- Props a 3 m mast against swaying along its track.
- Datum: the upper fixing point, 1,965 mm above a flat deck. The brace's axis meets the deck 165 mm to one side of the point below it, a lean of 4.8°.
- At the top a flat plate lies against one side. It has a 6.6 mm hole at the datum and a curved slot of 53 mm radius round it, both for M6 screws.
- At the bottom the brace stands on the deck. A block beside it takes one M6 screw.
- A hand push at the mast's top puts 424 N in it, as push or pull.
- It comes off for transport; no piece may be longer than 2.2 m.
- Bare hands carry it. 400 a year.

Buckling decides a strut this long and slim. A 40 × 40 slotted profile in 6063-T6 carries π² × 69,000 × 90,000 / 1972² = 15.8 kN, far above 424 N. Its slots also take every fixing, so the brace needs no holes.

It is a sawn length, about 1,985 mm overall, which fits the transport limit. The foot is mitred at 4.8° to stand flat on the deck, so a push goes straight into the deck and not through a screw.

The top runs 12 mm past the fixing point. A slot nut reaches 8 mm from its screw, so the slot's lips cover all of it. The top end has a 0.3 mm chamfer for the hands; the profile is anodised. The rim of the foot has the same 0.3 mm chamfer: left sharp, its sawn edges could cut whoever carries the brace. It is filed in eight flats, one along each side and one across each corner, and narrows to 0.1 mm where two flats meet. The foot's edges inside the slots and holes are deburred.

The part in build123d (millimetres):

```python
"""Brace."""

import math
from build123d import *

CORE = {3: 2.5, 4: 3.3, 5: 4.2, 6: 5.0, 8: 6.8}
EDGE_BREAK = 0.3
PROFILE, PROFILE_CORNER = 40, 2.5
HALF = PROFILE / 2
SLOT = 8.2
SLOT_MOUTH = 1
SLOT_LIP = 3
SLOT_ROOM = 22
SLOT_WALL = 7.6
SLOT_DEPTH = 13.5
VOID, VOID_AT = 5.4, 15.5
DECK_TOP = 160
PIVOT_Z = 2125
LEAN = 4.8
BRACE_OVER = 12
BRACE_L = (PIVOT_Z - DECK_TOP) / math.cos(math.radians(LEAN))


def extrusion(plane=Plane.XY):
    """The section of the 40 x 40 profile."""
    floor = HALF - SLOT_DEPTH
    flank = [(HALF, SLOT / 2 + SLOT_MOUTH), (HALF - SLOT_MOUTH, SLOT / 2), (HALF - SLOT_LIP, SLOT / 2), (HALF - SLOT_LIP, SLOT_ROOM / 2),
             (HALF - SLOT_WALL, SLOT_ROOM / 2), (floor, SLOT_ROOM / 2 - (SLOT_DEPTH - SLOT_WALL))]
    with BuildSketch(plane) as section:
        RectangleRounded(PROFILE, PROFILE, PROFILE_CORNER)
        with PolarLocations(0, 4):
            Polygon(*flank, *((u, -v) for u, v in flank[::-1]), align=None, mode=Mode.SUBTRACT)
        with GridLocations(2 * VOID_AT, 2 * VOID_AT, 2, 2):
            RectangleRounded(VOID, VOID, 1, mode=Mode.SUBTRACT)
        Circle(CORE[8] / 2, mode=Mode.SUBTRACT)
    return section.sketch


def level(origin):
    """The horizontal plane through a point of a leaning piece."""
    return Plane(origin, z_dir=(math.sin(math.radians(LEAN)), 0, math.cos(math.radians(LEAN))))


with BuildPart() as brace:
    extrude(extrusion(Plane.XY.offset(BRACE_OVER)), amount=-BRACE_OVER - BRACE_L - HALF)
    chamfer(brace.edges().group_by(Axis.Z)[-1], EDGE_BREAK)
    split(bisect_by=level((0, 0, -BRACE_L)))
    # The foot's rim, for the hands: a flat along each side and across each corner. Inside the slots and holes the foot is deburred
    corner = (HALF - PROFILE_CORNER) * math.sqrt(2) + PROFILE_CORNER
    for turn, reach in zip(range(0, 360, 45), 4 * (HALF, corner)):
        out = Vector(math.cos(math.radians(turn)), math.sin(math.radians(turn)), 0)
        rise = EDGE_BREAK - BRACE_L - reach * out.X * math.tan(math.radians(LEAN))
        split(bisect_by=Plane(out * reach + Vector(0, 0, rise), z_dir=level((0, 0, 0)).z_dir - out))

result = brace.part
```
